The housing round a pool cleaner's pulsing rubber valve ties the frame to the hose tube and holds suction of up to 0.55 bar. Along the axis from the seat in the frame's socket, the valve's 45.8 mm flange, 3 mm thick near its 39.4 mm neck and 4.2 mm at its rim, must be squeezed by 0.5 mm; the socket has a 49 mm bore with a 4 mm pitch thread 1.3 mm deep, in three segments, and its mouth is at 20 mm; a screwed nut with a round thread, 55.8 mm over its crests and 4 mm in pitch, seats on the top at 226 mm and needs a smooth bore there to seal in. The valve is 42 mm wide between 60 and 100 mm and must beat freely, the owner unscrews the housing by hand, the hose pulls with 60 N, and 50,000 are needed a year. The valve goes in through the lower end, with two beads 41.8 mm across on its neck, at 7 and 12 mm, and a stiff 40.4 mm ring near its far end. Near its top the housing stands in a tapered collar of the frame, 60.5 mm in bore at 175 mm and 61.5 mm at 226 mm.

Polypropylene stands chlorinated water and is supple enough for a shallow inner thread to strip off its core, so no unscrewing core is needed. The piece is injection moulded.

The lower end has a 40.8 mm mouth for the valve's neck. It widens a little upward as draft, squeezes the beads by about 0.4 mm a side and lets the ring through. Its tip slopes outward and presses on the flange until a 54 mm shoulder meets the socket's mouth. The shoulder sets the squeeze, whatever the owner's grip.

Above the neck the body widens to 58 mm outside and 53 mm inside, which leaves about 5 mm beside the open valve. From there it widens by 0.55 degrees a side to the top, as draft for one long core, and clears the frame's collar by 0.25 mm a side.

The 2.5 mm wall, 61 mm across at its widest, buckles at about 2 · 1,300 / 0.84 · (2.5 / 61)³ = 0.21 MPa, nearly four times the suction peak.

The inner thread is 0.9 mm deep and rounded. Above it the bore is plain, about 56.5 mm, for the nut's seal. Two jaws form the outer thread, shoulder and neck.

The model, in CadQuery:

```python
"""Chamber. Screws into the frame's socket up to its shoulder; its sloping tip then grips the diaphragm's flange on the seat.

Stations (S_...) run up the axis, with the seat at 8. The model's Z = 0 is the chamber's tip, 2.5 mm above the seat."""

import math
import cadquery as cq

S_SEAT = 8  # floor of the frame's socket
S_MOUTH = 28
S_KNEE = 80
S_CHAMBER_TOP = 234
CORE_DRAFT = math.tan(math.radians(0.55))
LEAD = 0.6  # lead-in on bores and spigots
PITCH, THREAD_PLAY, AXIAL_PLAY, FLANK_PLAY = 4, 0.2, 0.4, 0.08


class Thread:
    def __init__(self, bore, depth, flank, round, start, turns, inner_turns, side):
        self.bore, self.depth, self.flank = bore, depth, flank
        self.round = round  # radius on the crests
        self.start = start  # station of the outer thread
        self.turns, self.inner_turns = turns, inner_turns
        self.side = side  # the flank on which the inner one bears


SOCKET_THREAD = Thread(49, 1.3, 10, 0, 13, 3, 1, 1)  # its flanks are too steep to ride out of the segments
CHAMBER_THREAD = Thread(56.2, 0.9, 45, 0.8, 219, 2, 1.5, 1)  # a shallow round form, which strips off its core
FLANGE_T = 2.5
DOVETAIL = 1.2  # the flange thickens toward its rim, so that it can't be drawn in under the chamber's tip
CHAMBER_MOUTH, CHAMBER_NECK_D, CHAMBER_D, CHAMBER_WALL, KNEE_R = 40.8, 47, 58, 2.5, 60
STOP_D, STOP_T = 54, 2.2  # the chamber's shoulder on the socket's mouth
NUT_THREAD_L, SEAL_L = 12, 5
S_CHAMBER = S_SEAT + FLANGE_T
S_NUT = S_CHAMBER_TOP - NUT_THREAD_L - SEAL_L


def chamber_r(s):
    return CHAMBER_D / 2 + CORE_DRAFT * (s - S_KNEE)


def seal_bore_r(s):
    """Of the chamber's top, over its thread and the O-ring."""
    return CHAMBER_THREAD.bore / 2 + CORE_DRAFT * (s - S_NUT + 2)


def root_r(thread):
    """The radius that an outer thread stands on."""
    return thread.bore / 2 - THREAD_PLAY - thread.depth


def crest_width(thread):
    return (PITCH - AXIAL_PLAY) / 2 - (thread.depth - THREAD_PLAY) * math.tan(math.radians(thread.flank))


def inner_start(thread):
    """The station where the inner thread starts, drawn up against the outer one's flank."""
    return thread.start + thread.side * ((PITCH - AXIAL_PLAY) / 2 + FLANK_PLAY)


def ridge(thread, way, z, turns):
    """A right-hand ridge that starts on X at height z: the outer thread (way -1) or the inner one (1)."""
    crest = thread.bore / 2 - (thread.depth if way > 0 else THREAD_PLAY)
    depth, top = thread.depth + 0.45, crest_width(thread) / 2
    base = top + depth * math.tan(math.radians(thread.flank))
    step = min(turns, 0.5)
    section = cq.Sketch().polygon([(crest, -top), (crest + way * depth, -base), (crest + way * depth, base), (crest, top), (crest, -top)])
    if thread.round:
        section = section.vertices("<X" if way > 0 else ">X").fillet(thread.round)
    helix = cq.Workplane(obj=cq.Wire.makeHelix(PITCH, PITCH * step, crest))
    arc = cq.Workplane("XZ").placeSketch(section).sweep(helix, isFrenet=True).val()
    return [arc.moved(cq.Location((0, 0, z + PITCH * step * k), (0, 0, 360 * step * k))) for k in range(round(turns / step))]


def outer_thread(thread, origin):
    return ridge(thread, -1, thread.start - origin, thread.turns)


def inner_thread(thread, origin):
    return ridge(thread, 1, inner_start(thread) - origin, thread.inner_turns)


stop, knee, top = (s - S_CHAMBER for s in (S_MOUTH, S_KNEE, S_CHAMBER_TOP))
bore, root, neck = CHAMBER_MOUTH / 2, root_r(SOCKET_THREAD), stop + STOP_T + 2
seat, rim, mouth, inside = S_NUT - S_CHAMBER - 2, chamber_r(S_CHAMBER_TOP), seal_bore_r(S_CHAMBER_TOP), chamber_r(S_KNEE) - CHAMBER_WALL
profile = (
    cq.Sketch()
    .polygon([(bore + LEAD / 2, 0), (bore + LEAD, 0), (root, DOVETAIL), (root, stop), (STOP_D / 2, stop), (STOP_D / 2, stop + STOP_T - 0.5), (CHAMBER_NECK_D / 2 + 0.6, stop + STOP_T),
              (CHAMBER_NECK_D / 2, neck), (chamber_r(S_KNEE), knee), (rim, top - LEAD), (rim - LEAD, top), (mouth + LEAD * 0.7, top), (mouth, top - 1.2),
              (seal_bore_r(S_NUT - 2), seat), (inside + CORE_DRAFT * (seat - knee), seat - 0.5), (inside, knee), (bore + 0.3, neck), (bore, LEAD / 2), (bore + LEAD / 2, 0)])
    .vertices(cq.selectors.BoxSelector((0, knee - 0.1, -1), (CHAMBER_D, knee + 0.1, 1)))
    .fillet(KNEE_R)
)
threads = cq.Workplane().newObject([*outer_thread(SOCKET_THREAD, S_CHAMBER), *inner_thread(CHAMBER_THREAD, S_CHAMBER)])

result = cq.Workplane("XZ").placeSketch(profile).revolve(360, (0, 0, 0), (0, 1, 0)).union(threads)
```
